Oxygen leaves a valve block on a cutting carriage through two hose connections. This piece joins the block to each hose union.

Heights are from the block's top face:
- Block: a socket 8.1 mm in diameter and 5 mm deep; the joint is permanent.
- Hose side: a union nut with an M12 x 1 right-hand thread, whose lower edge hangs 8.5 mm below the mouth of this piece. It presses a 90 degree male cone into that mouth, metal on metal. The cone is 6 mm across at its tip.
- Valve knobs nearby reach 16 mm above the block, and a spanner must pass over them to the nut.
- Oxygen at 7 bar, leak-tested at 10 bar. No oil or grease.

1,000 a year.

The spanner sets the height. The mouth stands 28.5 mm above the block, so the nut's lower edge is at 20 mm and clears the knobs by 4 mm.

C360 brass is safe with oxygen, brazes well and turns well. The 8 mm stub fits the socket with 0.1 mm for silver solder, and the 10.4 mm stem above it forms a shoulder on the block.

The thread takes the top 8 mm. Thread, cone seat and bore are cut in one chucking, so the seat is true to the thread and the cones meet all round. The seat opens to 9 mm at the mouth. A 5 mm bore leaves 2.7 mm of wall in the stem, where 10 bar gives at most 1 x (5.2² + 2.5²) / (5.2² - 2.5²), about 1.6 MPa, at the bore. Finally it is cleaned for oxygen.

The part in OpenSCAD (millimetres):

```openscad
// Outlet nipple. Its mouth is at z = 0, and the block's top face at z = -28.5.

$fn = 96;
eps = 0.01;

OUTLET_RISE = 28.5;

// One diameter of a turned profile, as [diameter, z] points, with its chamfers.
function land(d, z0, z1, c0 = 0, c1 = 0) = [
    if (c0 > 0) [d - 2 * c0, z0],
    [d, z0 + c0],
    [d, z1 - c1],
    if (c1 > 0) [d - 2 * c1, z1]
];

OUTLET_NIPPLE = concat(
    land(8, -OUTLET_RISE - 5, -OUTLET_RISE, 0.3),
    land(10.4, -OUTLET_RISE, -8),
    land(12, -8, 0, 0.6, 0.6)
);

// The solid of a turned profile, about z.
module spun(profile) {
    rotate_extrude()
        polygon(concat(
            [[0, profile[0][1]]],
            [for (p = profile) [p[0] / 2, p[1]]],
            [[0, profile[len(profile) - 1][1]]]
        ));
}

// A through hole down from z = 0; sink is the diameter of a 90 degree lead-in.
module drill(d, depth, sink) {
    lead = (sink - d) / 2;
    translate([0, 0, -depth - eps])
        cylinder(d = d, h = depth + 2 * eps);
    translate([0, 0, -lead])
        cylinder(d1 = d, d2 = sink + 2 * eps, h = lead + eps);
}

difference() {
    spun(OUTLET_NIPPLE);
    drill(d = 5, depth = OUTLET_RISE + 5, sink = 9);
}
```
